Between the lower and upper covers of a white guide robot runs a groove 20 mm high, and this piece forms its back across the front. It stands on a flat top plate whose edge lies 2.5 mm inside the covers. The covers' front is an arc of 1,100 mm radius. Corner lights end 142 mm to each side of the centreline, and the piece fills the space between them. The upper cover is 1.5 mm sheet, held up elsewhere, and the space behind it is free. The piece carries no load, but is seen from close up and wiped with a damp cloth. One per robot makes 300 a year.

What matters here is an even shadow line. Over this length the front bows by about 9 mm, so a straight bar would make the groove visibly deeper in the middle. The piece is therefore an arc of constant width, cut by laser from 20 mm white acrylic. The sheet's thickness gives the piece's height, and the colour goes right through, so it needs no paint. Cast sheet of 20 mm may be up to 2.4 mm thinner or thicker, though, and a thin one would leave a slit at the top of the groove. The sheet must therefore measure 20 to 22 mm: what stands above the groove is hidden behind the upper cover.

The outer face lies 5 mm behind the covers, which also puts it wholly on the top plate. A width of 12 mm leaves about 3,400 mm² to glue down, so the face shows no screws. Each end stops 0.3 mm short of its light, for play in fitting.

CAD program (FreeCAD, mm):

```python
"""Front waist."""

import math

import FreeCAD as App
import Part
from FreeCAD import Vector

HALF_L = 385
BOW_R = 1100
BOW_X = HALF_L - BOW_R  # centre of the bowed front
GROOVE_Z = 252
RING_Z = 272
WAIST_H = RING_Z - GROOVE_Z
WAIST_IN = 5
FRONT_WAIST_W = 12
LIGHT_Y = 142
LIGHT_GAP = 0.3


def bow(inset, y):
    """The point at y on the bowed front, set in by so much."""
    return Vector(BOW_X + math.sqrt((BOW_R - inset) ** 2 - y ** 2), y, 0)


side = LIGHT_Y - LIGHT_GAP
outer, inner = [
    [bow(inset, y) for y in (-side, 0, side)]
    for inset in (WAIST_IN, WAIST_IN + FRONT_WAIST_W)
]
outline = Part.Wire([
    Part.Arc(*outer).toShape(),
    Part.LineSegment(outer[-1], inner[-1]).toShape(),
    Part.Arc(*reversed(inner)).toShape(),
    Part.LineSegment(inner[0], outer[0]).toShape(),
])
height = WAIST_H

result = Part.Face(outline).extrude(Vector(0, 0, height))
Part.show(result)
```
